When a spraying drone is folded for the van, each of its arms, a carbon tube of 50 mm, has to rest against something. This part gives it that rest on the body's side tube, which has a flat outer face 70 mm high, its edges rounded to 3 mm. The face is drilled for two M5 through bolts, 24 mm to either side of a point on its middle line. The folded arm crosses the side tube at a slant, 21° for a front arm and 19.5° for a rear one, and the line through the bolts is square to the arm. Along that line the arm's centre is about 68.5 mm below the point (front) or above it (rear). It is about 66 mm out from the face, and it swings in from outside. Jolts on a farm track press it inward with about 250 N. One shape should serve all four arms, at 120,000 a year, in sun and wash water.

The arm arrives from outside, so the cradle is a U that opens outward. Its slot is 56 mm wide, which leaves the tube 3 mm on each side for a tired hand to find. The lips end 10 mm past the tube's centre.

I mould it in PA6-GF30, which won't scratch carbon as a metal bracket would. The part is symmetrical about the middle of its 28 mm width, where the mould parts, so it can be turned over for the other side.

A 4 mm foot plate takes the two bolts. Between foot and cup I leave two struts about 3 mm thick instead of a solid block, which would sink and cool slowly. The 250 N acts some 30 mm off the struts' feet, so they bend as well as push. The strut farther from the bolts also stands some 11 mm past the flat of the face, which ends where its edge is rounded, so the 4 mm plate bends over that edge. If the plate took the whole moment there, 250 × 34 = 8,500 N·mm, it would see 114 MPa, and moist PA6-GF30 breaks at about 110 MPa. The nearer strut takes a share, but the jolts come again and again, so the plate as drawn is too thin. It must be 6 mm thick, which brings the same moment down to 51 MPa. An M5 x 45 bolt still reaches through plate, tube, washer and locknut (6 + 30 + 1 + 6.2 = 43.2 mm). Struts and plate then have to be proved in a load test, with a moist cradle bolted to a real side tube and not to a flat plate.

The part in FreeCAD (millimetres):

```python
"""Arm cradle. The origin is midway between the bolts, on the side tube's face.
x runs outward, y toward the folded arm (down for a front arm, up for a rear one) and z along the arm."""

import math

import FreeCAD as App
import Part
from FreeCAD import Vector

CRADLE_DROP = 68.5
CRADLE_OUT = 66
CRADLE_W = 28
ARM_D = 50
BOTH = (1, -1)


def inward(p, q):
    """The normal on the left of the line from p to q."""
    return Vector(p[1] - q[1], q[0] - p[0], 0).normalize()


def mitre(a, b):
    """How far a corner moves when the sides with normals a and b move in by 1."""
    return (a + b) * (1 / (1 + a.dot(b)))


def outline(points, z, inset=0):
    """A counterclockwise polygon, moved in by the inset; a third number rounds that corner (negative: a hollow one)."""
    corners = []
    for i, point in enumerate(points):
        a = inward(points[i - 1], point)
        b = inward(point, points[(i + 1) % len(points)])
        p = Vector(point[0], point[1], z)
        radius = point[2] if len(point) == 3 else 0
        if radius:
            centre = p + mitre(a, b) * radius
            corners.append([centre - n * (radius - inset) for n in (a, (a + b).normalize(), b)])
        else:
            corners.append([p + mitre(a, b) * inset])
    edges = []
    for corner, following in zip(corners, corners[1:] + corners[:1]):
        if len(corner) == 3:
            edges.append(Part.Arc(*corner).toShape())
        if (following[0] - corner[-1]).Length > 1e-6:
            edges.append(Part.LineSegment(corner[-1], following[0]).toShape())
    return Part.Wire(edges)


def oblong(length, width, radius=0, spot=(0, 0)):
    x, y = spot
    return [(x + i * length / 2, y + j * width / 2, radius) for i, j in ((-1, -1), (1, -1), (1, 1), (-1, 1))]


def pad(points, start, end, draft=0):
    """Extrudes an outline from start to end along z; it narrows by the draft on its way."""
    inset = abs(end - start) * math.tan(math.radians(draft))
    return Part.makeLoft([outline(points, start), outline(points, end, inset)], True, True)


def pocket_outline():
    """The window in the arm, up to the cup's outside."""
    fillet = 0.8
    low, high = Vector(4, 33.2, 0), Vector(4, 43.6, 0)
    low_end, high_end = Vector(x - 4, y - r - 0.5, 0), Vector(x - 24, y + 5.6, 0)
    left = x + 16.5 - (r + 20)
    cup_centre = Vector(left + r, y - 3.5, 0)

    # the fillet between the lower side and the cup
    along = (low_end - low).normalize()
    up = inward(low, low_end)
    reach = cup_centre - low
    t = reach.dot(along) - math.sqrt((r + fillet) ** 2 - (reach.dot(up) - fillet) ** 2)
    centre = low + along * t + up * fillet
    away = (centre - cup_centre).normalize()
    tip = centre - mitre(up, away) * fillet
    bend = cup_centre + mitre(away, Vector(-1, 0, 0)) * r

    top = high.y + (left - high.x) * (high_end.y - high.y) / (high_end.x - high.x)
    return [
        (low.x, low.y, fillet),
        (tip.x, tip.y, fillet),
        (bend.x, bend.y, -r),
        (left, top),
        (high.x, high.y, fillet),
    ]


cast = False

(x, y), r = (CRADLE_OUT + 2, CRADLE_DROP), ARM_D / 2 + 3
cup = oblong(2 * r + 40, 2 * r + 7, r, (x + 16.5, y))
parts = [oblong(4, 80, spot=(2, 8)), [(2, 30), (x - 2, y - r - 3), (x - 26, y + 8), (2, 46)], cup]
cuts = [oblong(2 * r + 60, 2 * r, r - 3.5, (x + 30, y)), oblong(60, 80, spot=(x + 38, y)), pocket_outline()]

half = pad(parts[0], 0, CRADLE_W / 2, 0.6)
for part in parts[1:]:
    half = half.fuse(pad(part, 0, CRADLE_W / 2, 0.6)).removeSplitter()
for part in cuts:
    half = half.cut(pad(part, CRADLE_W / 2, 0, 0.6))

cradle = half.fuse(half.mirror(Vector(0, 0, 0), Vector(0, 0, 1))).removeSplitter()
if not cast:
    for s in BOTH:
        cradle = cradle.cut(Part.makeCylinder(5.5 / 2, 6, Vector(-1, s * 24, 0), Vector(1, 0, 0)))

result = cradle
Part.show(result)
```
